- 40 a year, for the rod seal of a water turbine's flow regulator.
- The part squeezes five packing rings, each 8 mm square, round a sliding rod. A fitter retightens it as they wear, by at least 10 mm in all.
- Datum: the outer end of the new packing, with distances counted outward.
- Rod: 39.92 mm, moving 64 mm at 2.7 mm/s.
- Packing box: 56 mm bore, with its mouth at 20 mm.
- Two M12 studs stand 96 mm apart, one each side of the rod, and end at 63 mm.
- Free room: 145 mm diameter, out to 80 mm.
- The packing is proof-tested at 27 bar. Some water drips past it.

Two studs have to press evenly on a ring of packing, so the follower is a sleeve with an oval flange.

The nose is 32 mm long. With new packing it stands 20 mm inside the box, which leaves 12 mm under the flange for retightening.

The nose measures 55.8 mm in the 56 mm box, 0.1 mm clear all round. The 40.5 mm bore clears the rod by 0.29 mm, so while the follower sits square, the nose meets the box before the bore can meet the rod. Tilted, it can touch: with new packing, one nut about 0.7 mm ahead of the other, less than half a turn, brings the bore's outer end onto the rod. The fitter therefore turns both nuts by equal, small steps. Should they touch after all, bronze is kind to the rod, and it stands the dripping water.

At the proof test the packing pushes with 2.7 MPa × 1,206 mm² = 3.3 kN, or 1.6 kN a stud. Some 20 mm out from the nose, that bends the 14 mm flange to about 20 MPa.

The oval is sand cast with 1.5° of draft, which saves cutting it from a 128 mm bronze disc. Nose and bore are turned, and the 13.5 mm stud holes drilled.

The model, in FreeCAD:

```python
"""Gland follower."""

import math
import FreeCAD as App
import Part
from FreeCAD import Vector

CLEAR = {3: 3.4, 4: 4.5, 5: 5.5, 6: 6.6, 8: 9, 10: 11, 12: 13.5, 16: 17.5, 20: 22}
DRAFT = 1.5
ROD_D = 40
PACKING = 8
FOLLOWER_NOSE = 32
FOLLOWER_T = 14
STUDS = (96, 2, 0)


def circle_of(pattern):
    d, count, first = pattern
    angles = [math.radians(first + 360 * k / count) for k in range(count)]
    return [(d / 2 * math.cos(a), d / 2 * math.sin(a)) for a in angles]


def turned(*points):
    """A solid turned about z from half its section, as radius and z."""
    corners = [Vector(r, 0, z) for r, z in points]
    face = Part.Face(Part.makePolygon(corners + corners[:1]))
    return face.revolve(Vector(0, 0, 0), Vector(0, 0, 1), 360)


def oval(z, inset=0):
    """Outline of the flange at a height, drawn in by an inset."""
    body, end, blend = 38 - inset, 16 - inset, 15 + inset
    stud_x = STUDS[0] / 2

    # The blend arcs touch both the round body and the straight sides
    cy = end + blend
    cx = math.sqrt((body + blend) ** 2 - cy ** 2)
    centre = Vector(cx, cy, 0)
    on_side = Vector(cx, end, 0)
    on_body = centre * (body / (body + blend))
    middle = (on_side - centre) + (on_body - centre)
    middle.normalize()
    on_blend = centre + middle * blend

    edges = []
    for side in (1, -1):
        def at(x, y):
            return Vector(side * x, side * y, z)

        edges += [
            Part.Arc(at(stud_x, -end), at(stud_x + end, 0), at(stud_x, end)).toShape(),
            Part.LineSegment(at(stud_x, end), at(cx, end)).toShape(),
            Part.Arc(at(cx, end), at(on_blend.x, on_blend.y), at(on_body.x, on_body.y)).toShape(),
            Part.Arc(at(on_body.x, on_body.y), at(0, body), at(-on_body.x, on_body.y)).toShape(),
            Part.Arc(at(-on_body.x, on_body.y), at(-on_blend.x, on_blend.y), at(-cx, end)).toShape(),
            Part.LineSegment(at(-cx, end), at(-stud_x, end)).toShape(),
        ]
    return Part.Wire(edges)


def follower_flange(top):
    """The oval flange as cast, drafted down from its parting at top."""
    inset = (top - FOLLOWER_NOSE) * math.tan(math.radians(DRAFT))
    return Part.makeLoft([oval(FOLLOWER_NOSE, inset), oval(top)], True, True)


top = FOLLOWER_NOSE + FOLLOWER_T
nose_r = (ROD_D + 2 * PACKING - 0.2) / 2
bore_r = ROD_D / 2 + 0.25

nose = turned((0, 0), (nose_r - 1, 0), (nose_r, 1), (nose_r, FOLLOWER_NOSE + 1), (0, FOLLOWER_NOSE + 1))
follower = follower_flange(top).fuse(nose).removeSplitter()

follower = follower.cut(turned((0, 0), (bore_r, 0), (bore_r, top - 1), (bore_r + 1, top), (0, top)))
for x, y in circle_of(STUDS):
    follower = follower.cut(Part.makeCylinder(CLEAR[12] / 2, FOLLOWER_T, Vector(x, y, FOLLOWER_NOSE)))

result = follower.removeSplitter()
Part.show(result)
```
